Needed: the insulation between the enamelled wire and the steel in each slot of a mains motor's rotor.

- Slot section: floor at 11.6 mm radius, 3.9 mm wide; top at 16.4 mm radius, 6.5 mm wide; corners of 0.5 mm radius. A mouth 2.1 mm wide opens outward from the top.
- The core is 52 mm long. A plastic end insulator, 2.2 mm thick with matching slot floor and sides, stands on each face.
- It goes in endwise before winding. Eighty wires of 0.355 mm then enter through the mouth.
- Afterwards a strip 5.5 mm wide and 0.5 mm thick is pushed in under the mouth and must not rub on steel.
- Surface path from wire to core: at least 2 mm.
- Twelve in each rotor, 1.2 million a year.

Insulation here takes room from copper, so it has to be thin and tough. PET film of 0.2 mm uses under 4 mm² of a 25 mm² slot, and the wires hold 7.9 mm² of copper. Being round, and about 0.39 mm thick over their enamel, they need some 12 mm² of room.

It is cut from a reel and folded warm over a mandrel of the slot's section less 0.2 mm all round. That asks for one thickness and round folds: 0.5 mm outside, to match the slot's corners, and 0.3 mm inside.

The film follows floor and sides, then turns in under the tooth tips as two lips. They stop at the edges of the mouth, so the full 2.1 mm stays open for the wire. The closing strip later slides beneath the lips, which keep it off the steel and are trapped by it.

The length is 56.4 mm, flush with the outer faces of both end insulators. This carries the film 2.2 mm past the core at each end, which gives the surface path.

The part in CadQuery (millimetres):

```python
"""Slot liner. Its lips turn in under the tooth tips as far as the mouth, and lap the closing strip."""

from math import cos, radians, tan
import cadquery as cq

SLOTS, SHEETS, SHEET = 12, 104, 0.5
PITCH, CORE_L = 360 / SLOTS, SHEETS * SHEET
MOUTH = 2.1
SLOT_TOP = 16.4
TOOTH, SLOT_FLOOR, SLOT_R = 2.2, 11.6, 0.5
STAR_T = 2.2
LINER_T = 0.2


def slot_half(x, inset=0):
    """Half the width of a slot at x from the axis."""
    return x * tan(radians(PITCH / 2)) - (TOOTH / 2 + inset) / cos(radians(PITCH / 2))


def slot_profile(top=SLOT_TOP, inset=0):
    side = [(x, slot_half(x, inset)) for x in (top - inset, SLOT_FLOOR + inset)]
    points = side + [(x, -y) for x, y in side[::-1]]
    return cq.Sketch().polygon(points + points[:1]).vertices().fillet(SLOT_R - inset).reset()


length = CORE_L + 2 * STAR_T
base = cq.Workplane("XY", origin=(0, 0, -STAR_T))

bore = base.placeSketch(slot_profile(inset=LINER_T)).extrude(length)
mouth = cq.Workplane("XY", origin=(SLOT_TOP, 0, -STAR_T)).box(
    MOUTH, MOUTH, length, centered=(True, True, False)
)

liner = base.placeSketch(slot_profile()).extrude(length).cut(bore).cut(mouth)

result = liner
```
